- Connects a control wire, held by an M3 screw, to one end of a magnet coil.
- Datum: the screw's axis and the front face of the plastic arm that carries the terminal. "In" is towards the coil, "out" towards the wire entry.
- The arm is 6.8 mm wide, from 6.1 mm in to 4.9 mm out.
- A slot, 1.1 mm by about 4 mm wide, lies 4.4 mm in from the axis. It is 6.3 mm deep, then opens into a groove 4.5 mm wide.
- Around the axis is a well 4.2 mm square and 6.3 mm deep.
- From the slot to the well the face is sunk 0.8 mm, 4.5 mm wide, as room for a bend.
- At the outer end a lip stands 1 mm above the face, with a notch 4.2 mm wide that reaches 3.8 mm out.
- The coil wire, 0.236 mm, is soldered 16.8 mm behind the face.
- Loads: 60 N wire pull outwards, 50 N driver push. Current 0.14 A, about 1 A on closing.
- 600,000 a year.

Current is tiny here; the screw and the wire pull set the sizes. I stamp the terminal from 1 mm brass in a progressive die and tin it for soldering.

The seat is 6.8 mm wide, as wide as the arm. A collar drawn 1.1 mm into the well gives 2.1 mm of M3 thread, or 4.2 turns, without a nut. A 4 mm wide tab lies in the lip's notch and steadies the outer end.

At the inner end the strip bends back with a 0.8 mm inside radius. This leg does two jobs. Two pairs of barbs, 0.2 mm proud on each edge, bite into the slot and hold the seat down. The leg then runs on to 17.8 mm behind the face as the solder tail. The 60 N pull bears on about 4 x 5.5 mm of slot wall, 2.7 MPa.

The model, in OpenSCAD:

```openscad
// Coil terminal. The screw's axis is at x = 0, z = 17.5 and the arm's front face at y = 14; y runs back into the arm, z out towards the wire entry.

$fn = 96;

COIL_SCREW_Z = 17.5;
DECK = [14, 15.2];
STRIP = 1;
BEND_R = 0.8;
SEAT_Y = DECK[0] - STRIP;
LEG_W = 4;
TAIL_Z = 13.1;
TAIL_END = 31.8;
COIL_SEAT_Z = [14.6, 20];
BITE = 0.2;
BITE_L = 1;
ANCHOR_BARBS = [16.3, 18.3];
THREAD = 3;
COLLAR_H = 1.1;
ARM_W = 6.8;
ARM_LIP_Z = [20.1, 21.1];
CORNER_R = 0.5;
eps = 0.01;

function arc(centre, r, start, end, steps = 24) =
    [for (i = [0 : steps])
        let (a = start + (end - start) * i / steps)
        centre + r * [cos(a), sin(a)]];

// The section of a seat whose leg is bent back at `heel`; the second axis is y.
module angle_section(heel, seat_end, leg_end) {
    bend = [heel + STRIP + BEND_R, DECK[0] + BEND_R];
    polygon(concat(
        [[seat_end, SEAT_Y], [seat_end, DECK[0]]],
        arc(bend, BEND_R, 270, 180),
        [[heel + STRIP, leg_end], [heel, leg_end]],
        arc(bend, BEND_R + STRIP, 180, 270)
    ));
}

// Barbs on both edges of a leg, which bite into the walls of its slot.
module barbs(crests) {
    for (y = crests, side = [0, 1])
        mirror([side, 0])
            polygon([[0, y], [LEG_W / 2 + BITE, y], [LEG_W / 2, y + BITE_L], [0, y + BITE_L]]);
}

// The leg seen from above, with its rounded end and its barbs.
module leg_outline(end) {
    hull() {
        translate([-LEG_W / 2, SEAT_Y - STRIP])
            square([LEG_W, STRIP]);
        for (x = [-1, 1])
            translate([x * (LEG_W / 2 - CORNER_R), end - CORNER_R])
                circle(CORNER_R);
    }
    barbs(ANCHOR_BARBS);
}

// The barbed leg that holds a seat down
module anchor(z, leg_z, end) {
    intersection() {
        translate([0, 0, leg_z])
            rotate([0, -90, 0])
                linear_extrude(2 * LEG_W, center = true)
                    angle_section(-STRIP / 2, z - leg_z, end);
        translate([0, 0, leg_z - STRIP])
            linear_extrude(z - leg_z + 2 * STRIP)
                leg_outline(end);
    }
}

module seat_plate(width, end) {
    translate([-width / 2, COIL_SEAT_Z[0]])
        offset(r = CORNER_R) offset(delta = -CORNER_R)
            square([width, end - COIL_SEAT_Z[0]]);
}

difference() {
    union() {
        // The seat's tab lies in the notch of the arm's lip; its anchor runs on as the solder tail
        translate([0, DECK[0], 0])
            rotate([90, 0, 0])
                linear_extrude(STRIP) {
                    seat_plate(ARM_W, COIL_SEAT_Z[1]);
                    seat_plate(LEG_W, ARM_LIP_Z[1]);
                }
        anchor(COIL_SCREW_Z, TAIL_Z, TAIL_END);

        // The extruded, tapped collar for the screw
        translate([0, SEAT_Y, COIL_SCREW_Z])
            rotate([-90, 0, 0])
                cylinder(d = THREAD + STRIP, h = STRIP + COLLAR_H);
    }
    translate([0, SEAT_Y - eps, COIL_SCREW_Z])
        rotate([-90, 0, 0])
            cylinder(d = THREAD, h = STRIP + COLLAR_H + 2 * eps);
}
```
